A pull-off plastic end cap on a transformer is locked by two removable pins, fitted by hand. Please design the pin; 40,000 a year.

Depths are in mm from the outer face where it enters. The cap's walls lie at 0 to 2.0 and 31.2 to 33.2. The plates that it locks lie just inside them, at 2.2 to 5.2 and 28.0 to 31.0. All holes are 4.3 to 4.4 in diameter. On the far face sits a knurled nut, 6 high, M4 x 0.7, with its full thread from 0.7 to 4.5 above the face.

The cap pulls sideways with up to 160 N at one wall, and that wall is soft plastic, so bearing area matters. A raised border runs 6.5 from the pin's axis, and neighbouring bosses stand 9.4 high; stay below them. Indoor use, with bare hands.

At 40,000 a year a headed steel blank with rolled thread and knurl suits this better than turning from bar 11.5 mm thick. The head holds as much steel as 49 mm of 4 mm wire, too much to upset, so the blank starts from 6.5 mm wire and its shank is extruded down in steps. C10C is soft enough for both. Strength is no issue: 160 N on 12.6 mm² is only 13 MPa of shear, and over the 2.7 mm from mid-wall to mid-plate it bends the shank with 69 MPa, where C10C yields at 200 MPa or more. Nickel plating keeps it clean to handle.

The shank is 4 mm in diameter and 40 mm long. Only the last 7 mm are threaded, so plain shank fills 1.8 of the far wall's 2 mm, and the thread does not chew the plastic. The end reaches through the nut by 0.8 mm.

The head is 11.5 mm in diameter and 6 mm high, knurled for fingers. It clears the border by 0.75 mm and stays below the bosses. A 0.2 mm radius joins head and shank, and the tip is chamfered to find the holes.

The model, in OpenSCAD:

```openscad
// Cross screw.

$fn = 96;

THREAD = 4;
PIN_L = 40;
PIN_ROOT_R = 0.2;
KNOB_D = 11.5;
KNOB_H = 6;
KNOB_EDGE = 0.5;

// Points of a quarter arc that runs from angle a to angle b
function arc(centre, r, a, b) =
    let (steps = $fn / 4)
    [for (i = [0 : steps])
        let (t = a + (b - a) * i / steps)
        centre + r * [cos(t), sin(t)]];

module screw() {
    rotate_extrude()
        polygon(concat(
            // pin, with a chamfered tip and a filleted root
            [[0, -PIN_L],
             [THREAD / 2 - KNOB_EDGE, -PIN_L],
             [THREAD / 2, -PIN_L + KNOB_EDGE]],
            arc([THREAD / 2 + PIN_ROOT_R, -PIN_ROOT_R], PIN_ROOT_R, 180, 90),
            // knob; its knurl is drawn smooth
            arc([KNOB_D / 2 - KNOB_EDGE, KNOB_EDGE], KNOB_EDGE, -90, 0),
            arc([KNOB_D / 2 - KNOB_EDGE, KNOB_H - KNOB_EDGE], KNOB_EDGE, 0, 90),
            [[0, KNOB_H]]
        ));
}

screw();
```
